The tray closes the rear electronics of a field drone from below. Axes from the frame's middle: x rearward, y sideways, z up.

- The frame's cross member has its rear face at x 314 and its underside at z -30.5, with M4 threads at x 308, y ±49. On that face a 3 mm foam strip runs below the cable windows, up to z -24, and beside them, from y ±119 outward.
- Power board: upright at x 321 to 323, y ±67, z -62 to 56, on four posts of the cross member at y ±60, z ±20, 8 mm thick at the root. Its cables need room to x 392 and about 40 mm below it.
- The upper cover meets the tray at z 33.5, over a 1 mm gasket to be squeezed to 0.8. Its rim is 250 mm wide to x 412, narrowing to 160 at x 442.
- Guard ears on the frame stand 252 mm apart.
- A 12 mm panel socket points down at x 372, y 45.
- Water that gets into the frame must drain, but not past the board.
- Sun, rain, rinsing; 40,000 a year.

Sun and rinsing point to ASA, moulded with a 2.5 mm wall and 1 degree of draft. The rim follows the upper cover and clears the guard ears by 1 mm. The floor lies at z -110, which leaves 45 mm under the board for cables.

The tray also reaches under the cross member, where water from the frame collects. A bulkhead at x 316 therefore presses the foam from 3 mm to between 1.7 and 2.6 mm and parts that space from the board's room. Two 4 mm drains lie in front of it, and the socket's 12.4 mm hole behind it.

The bulkhead's top edge lies at z -24. Left straight, it would pass under the board's two lower posts with less than 0.1 mm to spare, which moulding and casting tolerances can use up. A notch 10 mm wide and 1 mm deep under each post makes that 1.1 mm; 5.5 mm of the foam's height stays pressed there.

Two M4 screws from below hold the tray to the cross member. Their heads sit in square wells that run into the bulkhead.

At the back, two hollow posts take the cover's screws. They stand 0.8 mm above the rim, so tightening can't crush the gasket further.

CAD program (build123d, mm):

```python
"""Tail tray."""

import math
from functools import cache
from build123d import *

ADD, CUT, KEEP = Mode.ADD, Mode.SUBTRACT, Mode.INTERSECT
BOTH = (1, -1)
X = Vector(1, 0, 0)
Z = Vector(0, 0, 1)
DRAFT = 1
WALL = 2.5  # mouldings
FRAME_PITCH = 11
FRAME_TOP, FRAME_BOTTOM = 33.5, -30.5
CROSS_OUT = 314
COVER_POST = (308, 49)
GASKET_SEATED = 0.8
NOSE_PLAN = [(266, 146), (440, 158), (474, 118), (492, 60)]
NOSE_ROOF = [((262, 0, 92), (0.1, 0, 1)), ((490, 0, 50), (0.55, 0, 1)), ((350, 152, 48), (0.04, 1, 1.1))]
CHIN_FLOOR = [((300, 0, -92), (0, 0, -1)), ((492, 0, -40), (0.8, 0, -1)), ((350, 152, -40), (-0.06, 1, -1))]
TAIL_PLAN = [(276, 125), (412, 125), (442, 80)]
WING_PLAN = [(TAIL_PLAN[0][0], 188), (338, 188), *TAIL_PLAN[1:]]  # the tail's cover spreads out under the antennas
TAIL_ROOF = [((320, 0, 64), (0.06, 0, 1)), ((320, 80, 64), (0.06, 0.17, 1))]
TAIL_FLOOR = [((300, 0, -110), (0, 0, -1)), ((441, 0, -50), (1, 0, -0.42)), ((350, 124, -50), (0, 1, -0.7)), ((426, 102, -50), (0.83, 0.55, -0.5))]
TAIL_CHANNEL = (44, 62, 3)  # over its back: half its floor, half its width, and its depth
TAIL_RECESS = [(316, 60, 52), (317, 78, 70)]  # its back, half its width and the height, at its floor and over the roof
TAIL_SCREWS = [(402, s * 98) for s in BOTH]
NOSE_VENT, NOSE_VENT_Z, BROW_AT, BROW_SLOPE = [(362, 80), (384, 64), (406, 80), (384, 96)], 72, (492, 42.5), 36
COVER_R, SEAM_Z = {"front": 8, "rear": 20}, {"front": FRAME_BOTTOM, "rear": FRAME_TOP}
COVER_LEAN = {("front", 1): 1.5, ("front", -1): 1.5, ("rear", 1): 20, ("rear", -1): DRAFT}  # of the walls above and below the seam
NOSE_EARS = [(496, s * 36) for s in BOTH]
BULKHEAD_X, BULKHEAD_TOP, BULKHEAD_HALF = CROSS_OUT + 2, -24, {"front": 144, "rear": 119}  # a foam strip seals it on the cross member
DRAIN_D, DRAINS = 4, [(303, s * 20) for s in BOTH]  # outside the bulkheads
RADAR_AT = (340, 0, 100)
RADAR_D = 92
RTK_AT = (320, 150, 65)
RTK_D = 40
LENS_Y = 45
TAIL_HOLE = (372, 45)
PLUG_WELL = (306, 36)
SIDE = Plane.XZ  # sketches in (x, z); its normal is -y
END_ON = Plane.YZ  # sketches in (y, z); its normal is +x


def point(place, *at):
    return (place * Pos(*at)).position


def way(place, along):
    return point(place, *along) - place.position


def slope(angle):
    return math.tan(math.radians(angle))


def rect(length, width, x=0, y=0):
    return [(x + i * length / 2, y + j * width / 2) for i, j in ((-1, -1), (1, -1), (1, 1), (-1, 1))]


def span(x0, x1, y0, y1):
    return [(x0, y0), (x1, y0), (x1, y1), (x0, y1)]


def whole(half):
    """An outline from its half at y > 0."""
    return half + [(x, -y) for x, y in reversed(half)]


def sides(points):
    """Each corner of an outline, with the way of the side that leaves it and that side's outward normal."""
    corners = [Vector(*p) for p in points]
    pairs = list(zip(corners, corners[1:] + corners[:1]))
    turn = math.copysign(1, sum(a.cross(b).Z for a, b in pairs))
    return [(a, (b - a).normalized(), (b - a).normalized().cross(Z) * turn) for a, b in pairs]


def outline(points, r=0, inset=0, z=0, square=()):
    """A sketch: the polygon with corners of radius r, drawn in by inset on all sides but those in square."""
    edges, rim, arcs = [], sides(points), []
    for k, (corner, after, n1) in enumerate(rim):
        _, before, n0 = rim[k - 1]
        d0, d1 = (0 if i % len(rim) in square else inset for i in (k - 1, k))
        cos = n0.dot(n1)
        corner = corner - (n0 * (d0 - cos * d1) + n1 * (d1 - cos * d0)) / (1 - cos * cos) + Z * z
        convex = 1 if before.dot(n1) > 0 else -1
        radius = max(r - convex * inset, 0.3) if r else 0
        centre = corner - (n0 + n1) * (convex * radius / (1 + cos))
        arcs.append([centre + n * (convex * radius) for n in (n0, (n0 + n1).normalized(), n1)])
    for k, arc in enumerate(arcs):
        edges.append(Edge.make_line(arcs[k - 1][2], arc[0]))
        if r:
            edges.append(Edge.make_three_point_arc(*arc))
    return Face(Wire(edges))


def prism(points, z0, z1, r=0, draft=DRAFT, inset=0, at=Plane.XY, square=()):
    """The outline at z0, drawn out to z1 and narrowing by the draft."""
    insets = ((z0, inset), (z1, inset + abs(z1 - z0) * slope(draft)))
    return at * Solid.make_loft([outline(points, r, d, z, square).outer_wire() for z, d in insets], ruled=True)


def pad(*sizes, mode=ADD, **more):
    add(prism(*sizes, **more), mode=mode)


def block(*sizes, **more):
    pad(*sizes, draft=0, **more)


def boss(spots, d, z0, z1, draft=DRAFT, at=Plane.XY, mode=ADD):
    """Round bosses or cored holes: d across at z0, narrowing toward z1."""
    height = abs(z1 - z0)
    planes = [Plane((x, y, z0), x_dir=X, z_dir=Z * (z1 - z0)) for x, y in spots]
    add([at * (Solid.make_cone(d / 2, d / 2 - height * slope(draft), height, p) if draft else Solid.make_cylinder(d / 2, height, p)) for p in planes], mode=mode)


def facets(points, at=Plane.XY, draft=0, closed=True):
    """The faces over the sides of a convex outline, as (point, normal)."""
    found = [(at.from_local_coords(corner), way(at.location, normal + Z * slope(draft))) for corner, _, normal in sides(points)]
    return found if closed else found[:-1]


def in_order(shapes):
    """Faces or edges from back to front, so that blends always meet in the same order."""
    return sorted(shapes, key=lambda shape: [round(c, 2) for c in shape.center(CenterOf.MASS)])


def faceted(faces, r, inset=0):
    """A convex body cut from a block by flat facets, all its edges rounded to r; with inset, the room inside it."""
    core = Solid.make_box(2000, 2000, 2000, Plane((-1000, -1000, -1000)))
    for at, normal in faces:
        core = core.split(Plane(origin=at, z_dir=normal).offset(-r), Keep.BOTTOM)
    return Solid(Shell(in_order(core.offset_3d([], r - inset, kind=Kind.ARC).faces())))


COVER_POSTS = [(COVER_POST[0], s * COVER_POST[1]) for s in BOTH]
SEATED_Z = FRAME_TOP + GASKET_SEATED


def seam(end, up):
    """The rim of an upper (up = 1) or a lower cover; the gasket lies between the two."""
    return Plane.XY.offset(SEAM_Z[end] + GASKET_SEATED * (up > 0))


def cover_body(end, up, inset=0):
    plan, faces = {("front", 1): (NOSE_PLAN, NOSE_ROOF), ("front", -1): (NOSE_PLAN, CHIN_FLOOR), ("rear", 1): (WING_PLAN, TAIL_ROOF), ("rear", -1): (TAIL_PLAN, TAIL_FLOOR)}[end, up]
    walls = facets(whole(plan), seam(end, up), COVER_LEAN[end, up] * up)
    body = faceted(walls + faces + [((x, -y, z), (a, -b, c)) for (x, y, z), (a, b, c) in faces if b] + [((0, 0, SEAM_Z[end] - 60 * up), (0, 0, -up))], COVER_R[end], inset)
    return body.split(seam(end, up), Keep.TOP if up > 0 else Keep.BOTTOM)


def tail_waist(up, inset):
    """Narrow in the middle: what it cuts away is the shallow channel between the tail's two ridges."""
    (floor, half, depth), back = TAIL_CHANNEL, TAIL_PLAN[-1][0]
    (x, _, z), (fall, _, _) = TAIL_ROOF[0]
    rim, lean = seam("rear", up).origin.Z, up * slope(COVER_LEAN["rear", up])
    crest, low = (rim + (z - rim - (back - x) * fall) / (1 - lean * fall), -20) if up > 0 else (90, -160)
    side = [(200, low), *((back - (h - rim) * lean, h) for h in (low, crest)), (200, max(z + (x - 200) * fall, crest))]
    rows = [(-depth, 250), (-depth, 2 * half - floor), (depth, floor)]
    return SIDE * Solid.make_loft([outline(side, COVER_R["rear"], sunk + inset, y).outer_wire() for sunk, y in whole(rows)], ruled=True)


def level(end, at):
    """A seat on a cover that is level when the aircraft stands."""
    return Pos(*at) * Rot(0, -FRAME_PITCH if end == "front" else FRAME_PITCH, 0)


def pedestal(end, at, d, inset):
    cone = Solid.make_cone(d / 2 + 3 - inset, d / 2 - inset, 45, Plane((at[0], at[1], at[2] - 30)))
    return cone.split(Plane(level(end, at)).offset(-inset), Keep.BOTTOM)


RTK_SPOTS = [(RTK_AT[0], s * RTK_AT[1], RTK_AT[2]) for s in BOTH]


def cut_wells(up, inset=0):
    """The wells of the screws that hold a cover on the cross member. Those from below are square, and run through the bulkhead."""
    for x, y in COVER_POSTS:
        if up > 0:
            boss([(x, y)], 11 + 2 * inset, FRAME_TOP + WALL - inset, 120, -DRAFT, mode=CUT)
        else:
            pad(rect(12, 11, x + 0.5, y), FRAME_BOTTOM - WALL + inset, -120, r=0 if inset else 1, draft=-DRAFT, inset=-inset, mode=CUT)


@cache
def cover_skin(end, up, inset=0):
    """The outside of a cover, or with inset the room in it, with the wells for its screws."""
    with BuildPart() as part:
        add(cover_body(end, up, inset))
        if end == "rear":
            add(tail_waist(up, inset), mode=KEEP)
            boss(TAIL_SCREWS, 8 + up + 2 * inset, SEATED_Z + WALL - inset if up > 0 else FRAME_TOP - 11 + inset, up * 120, -0.7, mode=CUT)  # the tray's posts are hollow from below
        if (end, up) == ("front", 1):
            add(pedestal(end, RADAR_AT, RADAR_D + 6, inset))
            for s in BOTH:  # a sunk diamond beside the radar, and a notch over each lens
                pad([(x, s * y) for x, y in NOSE_VENT], NOSE_VENT_Z - inset, 90, r=3, draft=-8, inset=-inset, mode=CUT)
                brow = Pos(BROW_AT[0], s * LENS_Y, BROW_AT[1]) * Rot(0, BROW_SLOPE, 0) * END_ON.location
                block([(0, 0), (30, 14), (-30, 14)], -60, 15, r=2, inset=-inset, at=brow, mode=CUT)
        if (end, up) == ("rear", 1):
            add([pedestal(end, at, RTK_D + 4, inset) for at in RTK_SPOTS])
            loft([outline(span(240, back, -half, half), 2, -inset, z - inset) for back, half, z in TAIL_RECESS], ruled=True, mode=CUT)
            pad(span(240, PLUG_WELL[0], -PLUG_WELL[1], PLUG_WELL[1]), FRAME_TOP - inset, 90, r=2, draft=-DRAFT, inset=-inset, mode=CUT)  # a well round the battery's plug, which drains forward
        cut_wells(up, inset)
    return part.part


def cover_shell(end, up):
    """The features that all four covers share: the wall and two seats on the cross member; the front pair also gets two ears that screw upper to lower. Bosses limit the gasket's squeeze."""
    seat, rim = FRAME_TOP if up > 0 else FRAME_BOTTOM, seam(end, up).origin.Z
    add(cover_skin(end, up))
    for x, y in NOSE_EARS * (end == "front"):
        pad(span(x - 9, x + 4, y - 4, y + 4), rim, rim + (9 if up > 0 else -WALL), r=3)
    add(cover_skin(end, up, WALL), mode=CUT)
    if (end, up) == ("front", 1):  # sits over the cross member
        pad(span(240, BULKHEAD_X, -200, 200), FRAME_BOTTOM, SEATED_Z, draft=0.6, mode=CUT)
    if up > 0:
        boss(COVER_POSTS, 11, SEATED_Z, FRAME_TOP)
    else:
        add(bulkhead(end))
        boss(DRAINS, DRAIN_D, FLOOR_Z[end] + WALL, FLOOR_Z[end], mode=CUT)
    boss(COVER_POSTS, 4.6, seat + up * WALL, seat, mode=CUT)


FLOOR_Z = {"front": CHIN_FLOOR[0][0][2], "rear": TAIL_FLOOR[0][0][2]}


def bulkhead(end):
    """Parts the board's sealed room from the frame's trough"""
    top, half = max(SEAM_Z[end], BULKHEAD_TOP), BULKHEAD_HALF[end]
    with BuildPart() as part:
        pad(span(BULKHEAD_X, BULKHEAD_X + 1.3, -half - 4.5, half + 4.5), top, -120, draft=-0.55)
        add([cover_body(end, -1, 1), prism(rect(900, 2 * half + 4.6), SEAM_Z[end], top + 1)], mode=KEEP)
        cut_wells(-1, 1)
        if top > BULKHEAD_TOP:
            pad(rect(900, 2 * half), BULKHEAD_TOP, top, draft=-0.55, mode=CUT)
    return part.part


CHIN_Z, TAIL_Z = FLOOR_Z.values()

with BuildPart() as part:
    cover_shell("rear", -1)
    pad(span(200, BULKHEAD_X, -200, 200), FRAME_TOP, FRAME_BOTTOM, draft=0.55, mode=CUT)  # sits under the cross member
    for s in BOTH:  # notches in the bulkhead's top edge, under the board's lower posts
        pad(rect(6, 10, BULKHEAD_X + 1, s * 60), BULKHEAD_TOP - 1, BULKHEAD_TOP + 1, draft=-DRAFT, mode=CUT)
    boss(TAIL_SCREWS, 6.4, FRAME_TOP - 9, SEATED_Z)
    boss(TAIL_SCREWS, 2.3, SEATED_Z, FRAME_TOP - 8.5, 0.5, mode=CUT)
    boss([TAIL_HOLE], 12.4, TAIL_Z + WALL, TAIL_Z, mode=CUT)  # the spreader's socket

result = part.part
```
